The grip is what one hand holds on a pair of hedge shears. It surrounds an aluminium tang and can't be allowed to twist or slide off when the palm pushes with 200 N. Positions are x from the tool's centreline and y back from the pivot along the handle. The tang runs from y = 146 to 355, is 12 to 21 mm wide and mostly 9 mm thick, and has a waist near y = 160. It has an eye, 11 mm wide at its tightest, centred at (55, 330), and pairs of shallow dimples at (58.3, 212), (62, 258) and (62, 305).

A soft pad, sunk 1.4 mm, will cover the palm side from y = 192 to 330. The tool hangs on a 6 mm peg. The other hand's grip mirrors this one, and 60 mm must stay free between them. The handles meet on rubber bumpers, which a hard stroke squeezes by up to 4 degrees more. Gardeners use it wet, with or without gloves, and we need 40,000 a year.

Polypropylene stands up to wet and sap, and moulding it round the tang needs no screws or glue: the plastic fills the tang's waist and eye, so it can neither turn nor pull off. The body is about 20 mm wide near the front and 30 mm near the rear, and up to 20 mm thick. Its inner side waves to seat the fingers and swells toward the rear to stop the hand sliding off. That side stays at least 39.5 mm from the centreline, so the two grips are 79 mm apart when the bumpers touch. With the bumpers squeezed by 4 degrees, about 63 mm is left near y = 310, still more than the 60 mm needed.

Three pairs of mould pins hold the tang in its dimples against the flow. Their holes open into the pad's recess, where the pad covers them. At mid-grip, about 3.9 mm of plastic remains between recess and tang above and below, and 3.3 mm behind the tang. The hanging slot is 8.6 x 21 mm, drafted 2 degrees each way from the middle and rounded at the rims. It lines the eye with plastic, so the peg doesn't rub on metal.

CAD program (CadQuery, mm):

```python
"""Grip.

The arm is cranked ahead of the grip, but is taken as straight here: the pivot is then at the origin and the handle runs toward -y, so the brief's y is negative. The tang's mid-plane is z = 0.
"""

import math
import cadquery as cq

ARM_Z = 8.5  # half the thickness
ARM_SIDE = [(60, 0), (60, ARM_Z), (-25, ARM_Z, 400), (-195, 4.5, 400), (-306, 4.5, 100), (-370, 1.5), (-370, 0)]  # y, z, radius
DRAFT, ARM_EDGE_R = 8, 1.5
TANG = [(44.5, -160, 10), (50.3, -206, 80), (49.3, -233, 40), (52, -256, 60), (46, -295, 30), (45.2, -330, 60), (50.5, -355, 6),
        (62.5, -355, 6), (66.5, -320, 100), (67.5, -255, 300), (60.5, -185, 300), (54.3, -146, 10)]  # waisted, to lock the grip on
ARM = [(55.3, -122, 0), (27.4, -125.5, 0), *TANG]  # runs out past the mouth of the grip
EYE_W, EYE_L, EYE_R = 13.5, 27, 6  # in the tang, round the hanging slot
GRIP = [  # y, inner x, outer x, half the thickness
    (-134, 36.3, 55.5, 8.3), (-152, 39.2, 59.2, 8.3), (-170, 41.8, 62.3, 8.4), (-188, 44.3, 65.2, 8.6),
    (-204, 46.1, 67.2, 8.9), (-216, 46.7, 68.5, 9.2), (-225, 45.9, 69.4, 9.4), (-234, 45, 70.2, 9.6),
    (-243, 46.9, 70.9, 9.7), (-253, 47.7, 71.6, 9.8), (-266, 46.4, 72.2, 9.9), (-282, 43.6, 72.6, 10),
    (-300, 42.2, 72.3, 9.4), (-318, 42.8, 71.1, 8.3), (-334, 44.5, 69.5, 7.2), (-346, 47, 67.3, 6),
    (-354, 49.8, 64.5, 4.6), (-359, 52.8, 61.7, 2.8), (-361, 55.8, 58.8, 0.9)]
FULLNESS = 2.8  # of the section: 2 is an ellipse
MOUTH = [(20, -179, 0), (54, -135.5, 1.5), (90, -150, 0)]
SLOT_AT, SLOT_W, SLOT_L = (55.2, -330), 8.6, 21  # hanging slot
SLOT_R, SLOT_DRAFT, SLOT_EDGE_R = 3, 2, 1
PAD = [(80, -190, 0), (64.8, -192.3, 2), (54, -205, 9), (55.7, -221, 40), (52.5, -234, 7), (60, -250, 38), (54.5, -274, 100),
       (48, -290.5, 7), (68.3, -330, 2), (80, -332, 0)]
PAD_SUNK = 1.4
PINS = [(58.3, -212), (62, -258), (62, -305)]  # the grip's mould holds the tang here, in dimples; the pad fills the holes
PIN_W, PIN_L, PIN_H, PIN_TIP_Z, PIN_DRAFT = 1.5, 4, 8, 3.7, 10


def outline(corners):
    """A face through corners (x, y) or (x, y, radius)."""
    points = [c[:2] for c in corners]
    sketch = cq.Sketch().polygon([*points, points[0]])
    for x, y, *radius in corners:
        if any(radius):
            corner = cq.selectors.NearestToPointSelector((x, y, 0))
            sketch = sketch.reset().vertices(corner).fillet(*radius)
    return sketch.reset()


def inset(corners, distance):
    """The corners (x, y, radius) of a counter-clockwise outline, moved inward."""
    moved = []
    for i, (x, y, radius) in enumerate(corners):
        x0, y0, _ = corners[i - 1]
        x1, y1, _ = corners[(i + 1) % len(corners)]
        before = cq.Vector(x - x0, y - y0, 0).normalized()
        after = cq.Vector(x1 - x, y1 - y, 0).normalized()
        k = distance / (1 + before.dot(after))
        if radius:
            radius -= math.copysign(distance, before.cross(after).z)
        moved.append((x - k * (before.y + after.y), y + k * (before.x + after.x), radius))
    return moved


def support_pins():
    return (
        cq.Workplane(origin=(0, 0, PIN_TIP_Z))
        .pushPoints(PINS)
        .slot2D(PIN_L, PIN_W, 90)
        .extrude(PIN_H, taper=-PIN_DRAFT)
        .mirror("XY", (0, 0, 0), union=True)
    )


def arm_form():
    """The tang and the root of the arm."""
    height = ARM_Z + 1
    top = outline(inset(ARM, height * math.tan(math.radians(DRAFT))))
    side = cq.Workplane("YZ").placeSketch(outline(ARM_SIDE)).extrude(100)
    eye = (
        cq.Workplane(origin=(*SLOT_AT, ARM_Z))
        .placeSketch(cq.Sketch().rect(EYE_W, EYE_L).vertices().fillet(EYE_R).reset())
        .extrude(-ARM_Z, taper=DRAFT)
    )
    return (
        cq.Workplane()
        .placeSketch(outline(ARM), top.moved(cq.Location(cq.Vector(0, 0, height))))
        .loft(ruled=True)
        .intersect(side)
        # the rim of the top, without the edges that run across it
        .faces().filter(lambda f: f.normalAt().z > 0.9)
        .edges().filter(lambda e: e.Length() < 5 or e.BoundingBox().ylen > 4)
        .fillet(ARM_EDGE_R)
        .cut(eye)
        .mirror("XY", (0, 0, 0), union=True)
    )


def grip_form(grow=0):
    """The smooth body of the grip; grown or shrunk, the stretch of it that bears the pad."""
    sections = []
    for y, inner, outer, half in GRIP[2:-3] if grow else GRIP:
        points = []
        for angle in range(0, 361, 30):
            wx, wz = -math.cos(math.radians(angle)), -math.sin(math.radians(angle))
            size = (abs(wx) ** FULLNESS + abs(wz) ** FULLNESS) ** (1 / FULLNESS)
            points.append(cq.Vector(
                (inner + outer) / 2 + wx / size * ((outer - inner) / 2 + grow), y, wz / size * (half + grow)))
        tangent = cq.Vector(0, 0, points[1].z)
        spline = cq.Edge.makeSpline(points, [tangent, tangent], parameters=list(range(13)), scale=False)
        sections.append(cq.Wire.assembleEdges([spline]))
    return cq.Workplane(obj=cq.Solid.makeLoft(sections))


def pad_zone():
    return cq.Workplane(origin=(0, 0, -20)).placeSketch(outline(PAD)).extrude(40)


def grip_recessed():
    """The grip with its mouth, slot and recess for the pad, still solid."""
    body = (
        cq.Workplane(origin=(0, 0, -20))
        .placeSketch(outline([*MOUTH, (MOUTH[-1][0], -400), (MOUTH[0][0], -400)]))
        .extrude(40)
    )
    slot = (
        cq.Workplane(origin=(*SLOT_AT, 0))
        .placeSketch(cq.Sketch().rect(SLOT_W, SLOT_L).vertices().fillet(SLOT_R).reset())
        .extrude(10, taper=-SLOT_DRAFT)
        .mirror("XY", (0, 0, 0), union=True)
    )
    x, y = SLOT_AT
    return (
        grip_form()
        .intersect(body)
        .cut(slot)
        # both rims of the slot
        .edges().filter(lambda e: abs(e.Center().x - x) < SLOT_W / 2 + 1
                        and abs(e.Center().y - y) < SLOT_L / 2 + 1
                        and abs(e.Center().z) > 5)
        .fillet(SLOT_EDGE_R)
        .cut(pad_zone().cut(grip_form(-PAD_SUNK)))
    )


result = grip_recessed().cut(arm_form()).cut(support_pins())
```
